The drone's tailplane carries an upright fin at each end; this is the right one. It keeps the aircraft pointing forwards and has no moving surface. It needs at least 2.3 dm² of side area, most of it above the tailplane. Side load at top speed is 40 N; take it 100 mm up.

Datum: the axis of the fixing screw, 3.5 mm, which passes through the fin into the tailplane's end; x aft, z up. That end is an aerofoil 116 mm long and 14 mm thick, from x = −15 to 101. A 4 mm dowel at x = 49, z = 0 stands 3.8 mm out of it. The fin's inner face is also glued to the tailplane's end, which is PA12.

On the outer face sits an aluminium plate, 1.5 mm thick, held by three 2.2 × 6.5 mm tapping screws at (43, 17), (71, 49) and (55, 51).

It lives outdoors. 200 a year.

A flat plate is enough here. At the tailplane's upper edge the fin is about 128 mm long; 6 mm thick, it has a section modulus of 128 × 6² / 6 = 768 mm³. The load of 40 N at 100 mm gives 5 MPa, little for plywood. Its crossed plies also resist splitting round the screw. A router cuts outline, edges and blind holes without special tooling.

The screw alone would not hold the fin. The aerofoil is only about 12 mm thick there, so the side load tips the fin about an edge 6 mm from the screw, and would pull on that with 40 × 106 / 6 = 710 N, enough to sink its small head into the plywood. So the glue over the tailplane's whole end must carry the load: with a section modulus of about 1850 mm³ it sees 4000 / 1850 = 2.2 MPa along the edges. The screw clamps it while it sets. The glued area stays unpainted, and the PA12 is roughened.

Whether the glue holds is still open: plywood pulled across its plies can tear at little more than 2.2 MPa, and PA12 bonds poorly. Before the series starts, a fin glued and screwed to its end must carry 60 N, 1.5 times the side load, 100 mm up and in both directions.

The outline is about 250 mm high and swept back, with 2.6 dm² of area. It reaches some 200 mm above the screw and 50 mm below it, and covers the whole end of the tailplane. Corners have a 7 mm radius and all edges 2 mm, so that they chip less and hold paint.

The screw's hole is 4 mm, right through. The dowel's is 4.1 mm and 4.2 mm deep from the inner face, and stays hidden. The plate's screws enter 5 mm; their 1.6 mm pilots stop at 5.2 mm, short of the inner face.

The model, in build123d:

```python
"""Right fin. The fixing screw's axis, the brief's datum, lies at x = 1226, z = 0; y runs outward from the inner face."""

from build123d import *

FIN_T = 6
FIN_EDGE = 2
FIN_OUTLINE, FIN_CORNER = [(1189, -48), (1203, 6), (1315, 203), (1388, 195), (1329, -3), (1285, -51)], 7
FIN_SCREW_X = 1226
FIN_DOWEL_X = 1275
FIN_DOWEL_DEPTH, FIN_PILOT_DEPTH = 4.2, 5.2
FIN_PLATE_AT = (1283, 33)
FIN_PLATE_TILT = 48
FIN_PLATE_PITCH = 42
FIN_PLATE_EAR = (12, -13)


def barrel(d, start, end):
    run = Vector(end) - Vector(start)
    return Solid.make_cylinder(d / 2, run.length, Plane(start, z_dir=run))


def upright(d, z0, z1, x=0, y=0):
    return barrel(d, (x, y, z0), (x, y, z1))


def cut(*tools):
    add(list(tools), mode=Mode.SUBTRACT)


def panel(corners, radius=0):
    face = Face(Wire.make_polygon(corners))
    return face.fillet_2d(radius, face.vertices()) if radius else face


def facing(origin, z_dir, x_dir=None):
    return Plane(origin=origin, x_dir=x_dir, z_dir=z_dir).location


FIN_PLATE_PLACE = facing((FIN_PLATE_AT[0], FIN_T, FIN_PLATE_AT[1]), (0, 1, 0), (1, 0, 0)) * Rot(0, 0, -FIN_PLATE_TILT)
FIN_PLATE_HOLES = [(-FIN_PLATE_PITCH / 2, 0), (FIN_PLATE_PITCH / 2, 0), FIN_PLATE_EAR]
FIN_PLATE_SCREWS = [FIN_PLATE_PLACE * Pos(*at) for at in FIN_PLATE_HOLES]


def fin_outline():
    return panel([(x, 0, z) for x, z in FIN_OUTLINE], FIN_CORNER)


with BuildPart() as part:
    extrude(fin_outline(), FIN_T, dir=(0, 1, 0))
    fillet([e for f in part.faces().filter_by(Axis.Y) for e in f.edges()], FIN_EDGE)
    cut(barrel(4, (FIN_SCREW_X, 0, 0), (FIN_SCREW_X, FIN_T, 0)), barrel(4.1, (FIN_DOWEL_X, 0, 0), (FIN_DOWEL_X, FIN_DOWEL_DEPTH, 0)))
    cut(*(place * upright(1.6, -FIN_PILOT_DEPTH, 0) for place in FIN_PLATE_SCREWS))

result = part.part
```
